We need the visible five-sided piece for the middle of each face of a hollow puzzle. Take the puzzle's middle as datum, with z out through the face. The face lies at z = 46 mm. Neighbours begin at five planes through the datum that lean 26.57° from z, and adjoining pieces need 0.2 mm between them. Sliders run along those planes, up to 4.6 mm to either side and out to radius 41.5, and need 0.2 mm of clearance.

Your piece sits on a frame. Its seat is a spherical ledge at radius 36.2, between 4.7 and 6.1 mm from the planes, with outer corners rounded 1.8. The frame is open inside that, and the view through must stay at least 15 mm clear. Five 10 mm round stickers go on the inner walls.

It must stand a 90 N outward pull. The look is see-through red. We need 120,000 a year, from moulds without side slides.

A funnel joins the face to the ledge. Its walls run parallel to the planes, 4.8 to 6.1 mm from them. The outside clears the sliders by 0.2 mm, and the inside is flush with the frame's opening. That makes a 1.3 mm wall with flat sides for the stickers.

I use clear red PC, injection moulded, and cement the funnel's end to the ledge. The joint is about 80 mm round and 1.3 mm wide, so 90 N gives 0.9 MPa.

The face is 2 mm thick, with a skirt down to z = 41.5 that is about 1.2 mm thick at its lower edge. The outline stays 0.1 mm inside each plane, and the outer edges are rounded 0.7.

The mould parts at the widest line. A plug on the outer half forms the opening, while the inner half forms the skirt and the funnel's back. Everything tapers away from that line, so no slide is needed. I take 0.2 mm off the line itself, so that a gate scar there can't touch the neighbour.

The model, in CadQuery:

```python
"""Centre cap."""

from math import atan, cos, degrees, pi, radians, tan
import cadquery as cq

FACE = 46  # middle to face
NEXT_FACE = degrees(atan(2))
CUT = 90 - NEXT_FACE  # from z to a cut, one of the five planes, and so the lean of the cap's sides
CENTRE_SHAPE = (5, CUT)
PLAY = 0.2
CORE_DRAFT = 1
ROOM = 62  # reaches past every piece
STEM_SIDE = 1.9
RAIL_FRONT = STEM_SIDE + PLAY
RAIL_BACK = RAIL_FRONT + 1.1
HOOK_FRONT = RAIL_BACK + PLAY
SLIDER_SIDE = HOOK_FRONT + 1.2
TRACK_SIDE = SLIDER_SIDE + PLAY
BLUNT_ROUND = 1.8
REBATE = 36.2
FUNNEL = 6.1  # from a cut to the window's wall, which lies parallel to it
EDGE_ROUND, MOUTH_ROUND, WINDOW_ROUND = 0.7, 0.4, 0.5
WALL, THIN_WALL, ROOT_ROUND = 2, 1.2, 0.5
SEAM_LAND = 0.2  # taken off a cap's widest line, so that the gate's scar stays clear of its neighbour
CENTRE_SKIRT = 41.5
ANCHOR_UNDER = 28.2


def ball(radius):
    """A sphere about the puzzle's middle, its seam turned away from the piece."""
    return cq.Workplane("YZ").sphere(radius)


def polygon(sides, to_flat, height=0):
    """A regular outline with a flat toward +y."""
    plane = cq.Plane(origin=(0, 0, height), xDir=(0, -1, 0), normal=(0, 0, 1))
    return cq.Workplane(plane).polygon(sides, 2 * to_flat / cos(pi / sides))


def sector(sides, lean, inset, corner=0, top=ROOM, bottom=ANCHOR_UNDER):
    """The room between the cuts, set back from them by inset."""
    to_flat = top * tan(radians(lean)) - inset / cos(radians(lean))
    # drawn upside down, narrowing upward, then turned over
    room = (
        polygon(sides, to_flat)
        .extrude(top - bottom, taper=lean)
        .rotate((0, 0, 0), (0, 1, 0), 180)
        .translate((0, 0, top))
    )
    if corner:
        room = room.edges(">>Z[1]").fillet(corner)
    return room


def inside_skirt(sides, lean, skirt, top):
    to_flat = skirt * tan(radians(lean)) - PLAY / 2 - THIN_WALL
    corner = WALL / 2
    return (
        polygon(sides, to_flat - corner, skirt)
        .offset2D(corner, "arc")
        .extrude(top - skirt, taper=CORE_DRAFT)
    )


cap = sector(*CENTRE_SHAPE, PLAY / 2, top=FACE, bottom=CENTRE_SKIRT)
cap = cap.edges("not <Z").fillet(EDGE_ROUND)

# middle to the widest line of the rounded edge
widest = (
    (FACE - EDGE_ROUND) * tan(radians(CUT))
    - (PLAY / 2 + EDGE_ROUND) / cos(radians(CUT))
    + EDGE_ROUND
)
cap = cap.intersect(polygon(5, widest - SEAM_LAND).extrude(ROOM))
cap = cap.cut(inside_skirt(*CENTRE_SHAPE, CENTRE_SKIRT, FACE - WALL))

# the funnel, from outside and inside
cap = cap.union(sector(*CENTRE_SHAPE, TRACK_SIDE, BLUNT_ROUND, FACE))
cap = cap.cut(sector(*CENTRE_SHAPE, FUNNEL, WINDOW_ROUND))

mouth = cap.faces(">Z").val().innerWires()[0].Edges()
cap = cap.newObject(mouth).fillet(MOUTH_ROUND)
cap = cap.faces(">Z[-2]").edges().fillet(ROOT_ROUND)
cap = cap.cut(ball(REBATE))

result = cap
```
